At two diagonal corners of a rover, the nose's right and the tail's left, this part holds an accessory rail out from the body's side. Zero lies on that side, midway between two M5 threads 16 mm apart; x points to the near end of the rover, y inward, z up. A third M5 thread lies at x = -29, z = -39, level with the body's face.

The rail stands on a block 55 mm long and 20 wide, whose underside is at z = 18. The block spans x = -15 to 40 and is centred at y = -41, with M5 screws at x = 0 and 12. Below it turns a tyre of 190 mm diameter with its axis at x = 60, z = -82; it occupies y = -94 to -18 and has 20 mm shoulders.

People lift the rover by the rail, which can put 110 N on one stay. Sand and dew; 80 a year.

The rail's block wants a level shelf and the body offers a vertical face, so the stay is an angle: 3 mm 5052, laser-cut, bent once and tumbled for the hands that grip nearby.

Lifting with 110 N at 41 mm out bends the upright by about 4.5 N m. At its weakest line, through the two upper holes, 44 mm of width remains, and 4.5 N m on 66 mm³ is 68 MPa, about a third of the alloy's yield. A slanted leg, 16 mm wide, runs down to the third thread. It braces the upright with a 39 mm lever, so the upper screws don't have to resist the tilt alone.

The shelf is as long as the block, 55 mm, but its outer corner would come within 4 mm of the tyre. Cutting that corner off at a slant, 15 x 32 mm, raises the room to about 6 mm. The cut stays clear of both block screws.

CAD program (CadQuery, mm):

```python
"""Right stay. The brief's zero lies at x = 165, y = 0, z = 177; the axes point the same way."""

import math

import cadquery as cq

THICK, THICK_R = 3, 4  # the sheet, with its inside bend radius
THIN = 2
LAP = 2
CLEAR = {2.5: 2.9, 3: 3.4, 4: 4.5, 5: 5.5}  # clearance holes
TRAY_Y = 150
BODY_Y = TRAY_Y + LAP + THIN
ARCH = (129, 163)
RAIL = 20
RAIL_Y = 195
RAIL_Z = 225
BLOCK_X, BLOCK_SCREWS = (150, 205), (165, 177)
STAY_TOP, STAY_LEG_W, STAY_RELIEF = RAIL_Z - 1.5 * RAIL, 16, (15, 32)
STAY_SCREWS = [(136, 138), (157, 177), (173, 177)]  # foot, then the two that also clamp the body
STAY_KNEE = ((STAY_SCREWS[1][0] + STAY_SCREWS[2][0]) / 2, STAY_SCREWS[1][1])


def bent_section(reach, bottom, top, thickness, radius):
    """The section of a bent sheet: up from the bottom, then out along the top to the reach."""
    outer = radius + thickness
    return (
        cq.Workplane("YZ", origin=(BLOCK_X[0], 0, 0))
        .moveTo(0, bottom)
        .lineTo(0, top - outer)
        .tangentArcPoint((outer, top), relative=False)
        .lineTo(reach, top)
        .lineTo(reach, top - thickness)
        .lineTo(outer, top - thickness)
        .tangentArcPoint((thickness, top - outer), relative=False)
        .lineTo(thickness, bottom)
        .close()
    )


def make_left_stay():
    """The opposite hand, for the nose's left and the tail's right; it is mirrored below. y runs outward from the body's side, x from the rover's middle, z up from the floor."""
    reach, foot = RAIL_Y + RAIL / 2 - BODY_Y, STAY_SCREWS[0]
    stay = bent_section(reach, ARCH[1], STAY_TOP, THICK, THICK_R).extrude(BLOCK_X[1] - BLOCK_X[0])

    relief = (  # the shelf narrows over the tyre
        cq.Workplane("XY", origin=(0, 0, STAY_TOP))
        .polyline([(BLOCK_X[1], reach), (BLOCK_X[1] - STAY_RELIEF[0], reach), (BLOCK_X[1], reach - STAY_RELIEF[1])])
        .close()
        .extrude(-THICK)
    )
    stay = stay.cut(relief)
    stay = stay.edges("|Z").edges(">Y").fillet(4)
    stay = stay.edges("|Y").edges("<Z").edges(">X").fillet(6)

    dx, dz = STAY_KNEE[0] - foot[0], STAY_KNEE[1] - foot[1]
    leg = (  # the slanted leg
        cq.Workplane("XZ")
        .pushPoints([(foot[0] + dx / 2, foot[1] + dz / 2)])
        .slot2D(math.hypot(dx, dz) + STAY_LEG_W, STAY_LEG_W, math.degrees(math.atan2(dz, dx)))
        .extrude(-THICK)
    )
    stay = stay.union(leg)

    stay = stay.cut(cq.Workplane("XZ").pushPoints(STAY_SCREWS).circle(CLEAR[5] / 2).extrude(-THICK))
    return stay.cut(
        cq.Workplane("XY", origin=(0, 0, STAY_TOP))
        .pushPoints([(x, RAIL_Y - BODY_Y) for x in BLOCK_SCREWS])
        .circle(CLEAR[5] / 2)
        .extrude(-THICK)
    )


result = make_left_stay().mirror("XZ")
```
